Needed: 100,000 a year, one per steering gear, to keep a pinion from moving up through its ball bearing.
- The bearing is a 6004, 20 mm bore. Its inner ring already rests against a shoulder of the pinion on its upper side; this part holds the lower side.
- Below the bearing's lower face, the pinion stays 20 mm across for 1 mm. Then comes a groove 16.8 mm across, whose lower flank slants out to 18 mm between 2.7 and 3.5 mm down.
- The part goes on from below, over hardened teeth 19.9 mm across.
- It turns with the pinion inside a 35 mm bore and must not touch the bearing's outer ring.
- Thrust reaches 1.5 kN, reversing with the steering. No end play is allowed.
- It runs in grease.

A circlip would leave play, and a nut would need a thread on a hardened pinion. I use a plain ring of soft C10C steel, cold formed and pierced, and roll it into the groove while it is pressed against the bearing.

Its bore is 20.1 mm, so it passes the 19.9 mm teeth and the 20 mm seat. The upper 1 mm keeps that bore and stays 25 mm across, as a firm face against the inner ring. The 2.5 mm below is rolled inwards to fill the groove, which brings its outside down to 22.6 mm.

The groove's slanted lower flank wedges the ring upwards as it closes, and that takes out the play. The flank's projected area is 33 mm², so 1.5 kN bears on it at about 45 MPa.

The part in FreeCAD (millimetres):

```python
"""Bearing collar. A plain ring, rolled into the pinion's groove while it is pressed against the bearing.

Drawn as rolled. z runs up the pinion's axis, and the bearing's lower face lies at z = 27.
"""

import FreeCAD as App
import Part
from FreeCAD import Vector

BALL_H, BALL = 27, (20, 42, 12)  # bearing 6004
SWAGE = [(18, BALL_H - 3.5), (16.8, BALL_H - 2.7), (16.8, BALL_H - 1)]  # its slanted flank wedges the collar against the bearing
COLLAR_BORE, COLLAR_D = BALL[0] + 0.1, 25

(_, foot), _, (_, top) = SWAGE
outside = [(COLLAR_D, BALL_H), (COLLAR_D, top), (COLLAR_D - 2.4, top - 0.4), (COLLAR_D - 2.4, foot)]
profile = [*SWAGE, (COLLAR_BORE, top), (COLLAR_BORE, BALL_H), *outside]

points = [Vector(d / 2, 0, z) for d, z in profile]
face = Part.Face(Part.makePolygon(points + points[:1]))
result = face.revolve(Vector(0, 0, 0), Vector(0, 0, 1), 360)

Part.show(result)
```
